This part carries a wheel on a gearmotor's shaft and drives it. Take the gearbox's face as datum and measure outward.

The shaft is 6 mm, ends at 21, and has a flat over its last 12 mm that leaves 5.5 across. Round it a 12 mm boss stands 6 high, inside a felt washer of 20 mm outside diameter that reaches to 7; the part should just brush the felt and never touch the boss. The wheel's inner seat is at 23. From there a hexagon socket goes in 7.5 deep, 12.1 across flats with 1.6 corner radii, and an M4 screw comes through the wheel's centre from outside, its tip reaching back to 23.

Peak torque is 1.3 N·m, in both directions. A hand on the vehicle can put 137 N on the wheel. Fine sand is about. The wheel comes off for service; the part stays on the shaft. Eight a year.

The shaft's flat is only 3.3 mm wide, so 1.3 N·m loads the set screws with at least 1.3/0.00166 = 780 N between them, and it reverses. That calls for metal threads behind the set screws, so the hub is 6061-T6, turned from both ends, with the hexagon milled.

The back stands 6.8 mm from the gearbox's face: 0.8 clear of the boss and 0.2 into the felt. From there an 18 mm body runs 16.2 mm to the wheel's seat, where its shoulder takes the clamping force. The bore is reamed to 6 H7, 15 deep; the shaft fills 14.2 of it. Two M4 set screws sit 5.5 and 12 mm from the back, both fully on the flat.

The hexagon is 12 across flats and 7 long, 0.5 short of the socket's floor, so the shoulder seats first. Its corners are turned down to 13.2 mm, because the socket's rounded corners reach only about 13.5. An M4 thread runs through the hexagon for the wheel screw.

The model, in build123d:

```python
"""Hub adapter. Its back on z = 0; a 6 H7 bore for the motor's D shaft, and the set screws at +y."""

import math
from build123d import *

WHEEL_FACE = 164  # from the vehicle's middle to the wheel's outer face
RIM_BOSS_L = 19
HEX_AF = 12  # the usual 12 mm model wheel hexagon
HEX_L = 7
HEX_CORNER_D = 13.2
HUB_D = 18
HUB_BORE_DEPTH = 15
HUB_PILOT = (5.8, 15.6)  # drilled before reaming
HUB_GAP = 0.8  # behind the hub, to the gearbox boss: the hub only brushes the felt
SET_SCREW_AT = (5.5, 12)  # from the hub's back
SHAFT_D = 6
BOSS_H = 6
MOTOR_FACE = 122  # from the vehicle's middle to the gearbox's face: inside the rim, so that the tyre's load lies near the output bush
HUB_BACK = MOTOR_FACE + BOSS_H + HUB_GAP
HUB_L = WHEEL_FACE - RIM_BOSS_L - HUB_BACK
UP = (Align.CENTER, Align.CENTER, Align.MIN)


def place(origin, z=(0, 0, 1), x=None):
    """A place whose own z and x point the ways given."""
    return Plane(origin=origin, z_dir=z, x_dir=x or ((0, 1, 0) if abs(z[0]) > 0.5 else (1, 0, 0))).location


def half_section(points):
    """The (radius, z) outline of a round piece."""
    with BuildSketch(Plane.XZ, mode=Mode.PRIVATE) as section:
        Polygon(*points, align=None)
    return section.sketch


def drill_point(d):
    return d / 2 / math.tan(math.radians(59))


HUB_SECTION = [(SHAFT_D / 2 + 0.4, 0), (HUB_D / 2 - 0.5, 0), (HUB_D / 2, 0.5), (HUB_D / 2, HUB_L - 0.5), (HUB_D / 2 - 0.5, HUB_L), (HEX_CORNER_D / 2, HUB_L),
               (HEX_CORNER_D / 2, HUB_L + HEX_L - 0.8), (HEX_CORNER_D / 2 - 0.8, HUB_L + HEX_L), (4 / 2, HUB_L + HEX_L),
               (4 / 2, HUB_PILOT[1] + drill_point(HUB_PILOT[0] - 4)), (HUB_PILOT[0] / 2, HUB_PILOT[1]), (HUB_PILOT[0] / 2, HUB_BORE_DEPTH),
               (SHAFT_D / 2, HUB_BORE_DEPTH), (SHAFT_D / 2, 0.4)]

with BuildPart() as hub:
    revolve(half_section(HUB_SECTION), Axis.Z)
    with BuildSketch(Plane.XY.offset(HUB_L)):
        Circle(HUB_D / 2)
        RegularPolygon(HEX_AF / 2, 6, major_radius=False, mode=Mode.SUBTRACT)
    extrude(amount=HEX_L, mode=Mode.SUBTRACT)
    with Locations(*[place((0, 0, z), (0, 1, 0)) for z in SET_SCREW_AT]):
        Cylinder(4 / 2, HUB_D, align=UP, mode=Mode.SUBTRACT)

result = hub.part
```
